- Keeps a passage open through a refrigerator's insulated wall while foam rises round it, and lines that passage afterwards.
- One piece is to serve four places: two through the roof, two through a step in the chamber floor.
- Measured from the back of the steel liner, the outer skin's far face is 34.4 mm away at the roof and 27.4 mm at the step. The liner's holes are 17.4 mm across, the skin's 20.2 mm.
- What passes: a 16 mm drain hose of 12 mm bore, whose top 15 mm is pushed over a 12.8 mm spout inside the passage; a 6.35 mm copper tube with a 2 mm one beside it; two cable bundles, 4 and 7 mm across; a lamp lead in an 18 mm silicone bung.
- Three passages are closed at the upper end, over 15 mm of length, by sealant or the bung.
- There is 27 mm of free room beyond the outer skin.
- Cold and damp on one side, room air on the other. No load but the foam's pressure.
- 12,000 a year.

Four passages with different contents can share one piece if it suits the largest content and the thickest wall. That piece is a plain length of PVC tube, cut square. PVC carries little heat between the skins and doesn't rust in the damp.

The 17 mm bore passes the 16 mm hose with 0.5 mm all round. Over the spout the hose swells to √(16² − 12² + 12.8²) = 16.6 mm, which still leaves 0.2 mm all round. The bore squeezes the 18 mm bung by 1 mm. With a 1.5 mm wall the outside is 20 mm, which slides through the skin's 20.2 mm hole.

The liner's hole is smaller than the tube, so the tube's end butts on a ring (20 − 17.4) / 2 = 1.3 mm wide. It is glued there, which keeps foam out of the bore.

At 40 mm long it stands 5.6 mm out of the roof and 12.6 mm out below the step. Foam that creeps through the skin's hole therefore stays outside the tube. Cutting to two lengths would save little plastic and add a part to mix up.

The model, in build123d:

```python
"""Wall sleeve."""

from build123d import *

Z = Vector(0, 0, 1)
CUT = Mode.SUBTRACT
SLEEVE_D = 20
SLEEVE_WALL = 1.5
SLEEVE_LENGTH = 40


def post(d, low, high, places=((0, 0),), taper=0, mode=Mode.ADD):
    """Cylinders along z, d across at the level low and narrowing by the taper toward high."""
    with BuildSketch(Plane.XY.offset(low)) as rounds, Locations(*places):
        Circle(d / 2)
    extrude(rounds.sketch, high - low, taper=taper, mode=mode) if high > low else extrude(rounds.sketch, low - high, dir=-Z, taper=taper, mode=mode)


d = SLEEVE_D
bore = SLEEVE_D - 2 * SLEEVE_WALL
length = SLEEVE_LENGTH

with BuildPart() as tube:
    post(d, 0, length)
    if bore:
        post(bore, 0, length, mode=CUT)

result = tube.part
```
